A gripper's 5 mm lead leaves its round base sideways and then hangs free for half a metre, so every turn of the wrist pulls and bends it. We need something on the base that takes this off the lead where it comes out. The base is 75 mm across and 32 mm high; measure from its foot. It is hollow, 61 mm inside, and open at the foot until it is mounted; a motor 34 mm across stands in its middle, and the lead passes its wall by a 6 mm hole. The lead comes out toward −y at 12 mm, and the base has an M4 thread on each side, at ±x, 21 mm up. Below, a fabric sleeve 122 mm across ends 4 mm under the foot, and the tool turns over it. Above, the fingers swing down to 45 mm. Ash and drizzle are normal. Two a year.

Pull and bending should end in the base, not at the lead's joint. A ring 10 mm high goes round the 75 mm base with 0.2 mm of play on the radius, and two M4 screws at ±x hold it. From the ring a hollow box, 28 mm wide, reaches out to 68 mm from the axis. The lead runs straight through it and leaves by a 5 mm hole that fits it closely, 30 mm outside the base. The box is closed, so no tie can be put round the lead in it, and the ring does not pass a lead that already stands out of the base. So the ring goes on first, and the lead is fed in through the box and the base's 6 mm hole. At the open foot it gets a tie round it, and is pulled back until the tie meets the inside of the base's wall, which takes the pull; beside the motor there are 13.5 mm for it. The lead is joined with a little slack behind the tie.

The lead bends only beyond the box, over the hole's outer edge. A sharp edge would chafe it at every turn of the wrist, so this one is rounded 2 mm. That leaves 1 mm of the wall to fit the lead closely.

The box stands from 2 to 30 mm up, so it turns 6 mm above the sleeve's end and stays well under the fingers. Its walls are 3 mm and its long edges are rounded 3 mm.

Ring and hollow box in one piece, two a year: that is a powder print in PA12, which needs no mould and no supports inside the box.

The model, in CadQuery:

```python
"""Lead collar. A ring on the gripper's base; its box takes the bending off the lead."""

import cadquery as cq

CLEARANCE = {2.5: 2.9, 3: 3.4, 4: 4.5, 5: 5.5, 6: 6.6, 8: 9.0, 10: 11.0, 12: 13.0}  # ISO 273 medium
TOOL_R = 37.5
LEAD_Z = 12
LEAD_RING, LEAD_BOX = (44, 16, 26), (14, 68, 2, 30)  # the collar on that base: radius and two heights; its box round the lead: half width, reach and two heights
SHELL = 3

(r, z0, z1), (half, reach, low, high) = LEAD_RING, LEAD_BOX

ring = cq.Workplane("XY", origin=(0, 0, z0)).circle(r).extrude(z1 - z0)
bore = cq.Workplane("XY").circle(TOOL_R + 0.2).extrude(high)
cavity = cq.Workplane("XY", origin=(0, -reach + SHELL, low + SHELL)).box(
    2 * (half - SHELL), reach - SHELL, high - low - 2 * SHELL, centered=(True, False, False)
)
lead_hole = cq.Workplane("XZ", origin=(0, -reach, LEAD_Z)).circle(5 / 2).extrude(-(SHELL + 1))
guard_screws = (
    cq.Workplane("YZ", origin=(0, 0, (z0 + z1) / 2)).circle(CLEARANCE[4] / 2).extrude(r + 1, both=True)
)

result = (
    cq.Workplane("XY", origin=(0, -reach, low))
    .box(2 * half, reach, high - low, centered=(True, False, False))
    .edges("|Y")
    .fillet(3)
    .union(ring)
    .cut(bore)
    .cut(cavity)
    .cut(lead_hole)
    .cut(guard_screws)
    .faces("<Y")
    .edges(cq.selectors.NearestToPointSelector((0, -reach, LEAD_Z)))
    .fillet(2)  # the hole's outer edge, over which the lead bends
)
```
